- Closes the gear room in each cheek of a robot's wrist fork. One cover is needed on either side.
- Datum: the tilt axis where it meets the cheek's flat face.
- The cheek has a 93 mm round opening on the datum. Its face is about 101 mm high and runs from a step 105 mm behind the datum to a rounded end 60 mm in front.
- Five M4 threads, 8 mm deep, at (along, up): (53, 0), (−42, ±35), (−92, ±28).
- On one side a turning screw head and washer, 22 mm across, stand 11.5 mm out of the face, on a hub 28 mm across that stands out by 4.5 mm. On the other, six screw heads within 21 mm radius stand out by 1 mm.
- Grease inside; dust, mist and knocks outside. The hose and its leads brush past, so no edge may catch them.
- 400 a year.

The two sides need different depths, but one cover can serve both if it clears the taller side and is symmetrical about its long axis. That means one pattern for all 400.

It is sand-cast in A356, and its seat and holes are then milled. The inside is a shallow dish of 42 mm radius with a deeper well of 22 mm radius in the middle. The well is 14 mm deep and leaves 2.5 mm over the turning screw head. Above it a round boss rises to 20 mm, which keeps 6 mm of metal where knocks land.

Outside, the crown carries on the curve of the cheek, so hose and leads slide over it. The rear edge stops 1 mm short of the cheek's step. The screw heads have their seats 4 mm above the face, so an M4 × 10 has 6 mm of thread. At the four rear screws a cap head, 4 mm high, would be sunk. At the front one the crown has fallen to 6 mm over the head's outer edge, so a cap head would stand out there by 2 mm and could catch the leads. All five screws therefore have button heads, ISO 7380 M4 × 10: these are 2.2 mm high and fall away towards their edge, so they stay under the crown.

The part in CadQuery (millimetres):

```python
"""Side cover."""

import math
import cadquery as cq

DRAFT = math.tan(math.radians(1.5))
HEAD = {3: 5.5, 4: 7, 5: 8.5, 6: 10, 8: 13, 10: 16, 12: 18, 16: 24}
CLEAR = {3: 3.4, 4: 4.5, 5: 5.5, 6: 6.6, 8: 9, 10: 11, 12: 13.5, 16: 17.5}
COVER_REAR = -105
SIDE_SCREWS = [(53, 0), (-42, 35), (-42, -35), (-92, 28), (-92, -28)]


def plan(z, rear, front, lean=0):
    """A symmetric outline round its rear and front corner arcs (x, y, radius), its sides leaning outward to the front."""
    (x0, y0, r0), (x1, y1, r1) = rear, front
    quarter = math.pi / 2
    bends = [
        (x0, -y0, r0, 2 * quarter, 3 * quarter - lean),
        (x1, -y1, r1, 3 * quarter - lean, 4 * quarter),
        (x1, y1, r1, 0, quarter + lean),
        (x0, y0, r0, quarter + lean, 2 * quarter),
    ]
    wire = cq.Workplane("XY", origin=(0, 0, z))
    for k, (x, y, r, a, b) in enumerate(bends):
        start, middle, end = [(x + r * math.cos(t), y + r * math.sin(t)) for t in (a, (a + b) / 2, b)]
        wire = wire.lineTo(*start) if k else wire.moveTo(*start)
        wire = wire.threePointArc(middle, end)
    return wire.close().val()


def side_cover_skin():
    # its crown carries on the cheek's section, so that only a seam shows
    plans = [
        plan(z, (COVER_REAR + 1 + (z + 2) * DRAFT + 3, half - 3, 3), (front - (half - 1), 1, half - 1))
        for z, half, front in ((-2, 51.5, 60.5), (1, 50.5, 60), (4, 47.5, 58.5), (7, 43, 55), (9.5, 37, 50), (11.5, 29, 43), (13, 20, 35))
    ]
    crown = cq.Workplane(obj=cq.Solid.makeLoft(plans))
    crown = crown.cut(cq.Workplane("XY", origin=(0, 0, 12.5)).box(240, 140, 2.5, centered=(True, True, False)))

    # a rib from 24 wide at the rear to 52 wide at the boss
    lean = math.atan2(26 - 12, 98)
    rear_y = 12 + 8 * math.tan(lean) - 8 / math.cos(lean)
    front_y = 26 - 6 * math.tan(lean) - 6 / math.cos(lean)
    levels = [
        plan(z, (-98 + 8, rear_y, 8 - inset), (-6, front_y, 6 - inset), lean)
        for z, inset in ((8, 0), (14, 1.5), (15.5, 4))
    ]
    rib = cq.Workplane(obj=cq.Solid.makeLoft(levels, True))

    boss = (
        cq.Workplane("XZ")
        .polyline([(0, 8), (30, 8), (28, 20), (0, 20)])
        .close()
        .revolve(360, (0, 0, 0), (0, 1, 0))
        .edges(">Z")
        .fillet(4)
    )
    return crown.union(rib).union(boss)


def side_cover_room():
    return (
        cq.Workplane("XZ")
        .polyline([(0, -5), (43, -5), (42, 1.5), (23, 6), (22, 14), (0, 14)])
        .close()
        .revolve(360, (0, 0, 0), (0, 1, 0))
        .edges("%CIRCLE")
        .filter(lambda e: e.Center().z > 0)
        .fillet(3)
    )


def make_side_cover():
    part = side_cover_skin().cut(side_cover_room())
    part = part.cut(cq.Workplane("XY", origin=(0, 0, -5)).box(240, 140, 5, centered=(True, True, False)))
    # for button heads, as a cap head would stand out of the crown at the front
    shanks = cq.Workplane("XY").pushPoints(SIDE_SCREWS).circle(CLEAR[4] / 2).extrude(4)
    heads = cq.Workplane("XY", origin=(0, 0, 4)).pushPoints(SIDE_SCREWS).circle((HEAD[4] + 1.5) / 2).extrude(16)
    return part.cut(shanks).cut(heads)


result = make_side_cover()
```
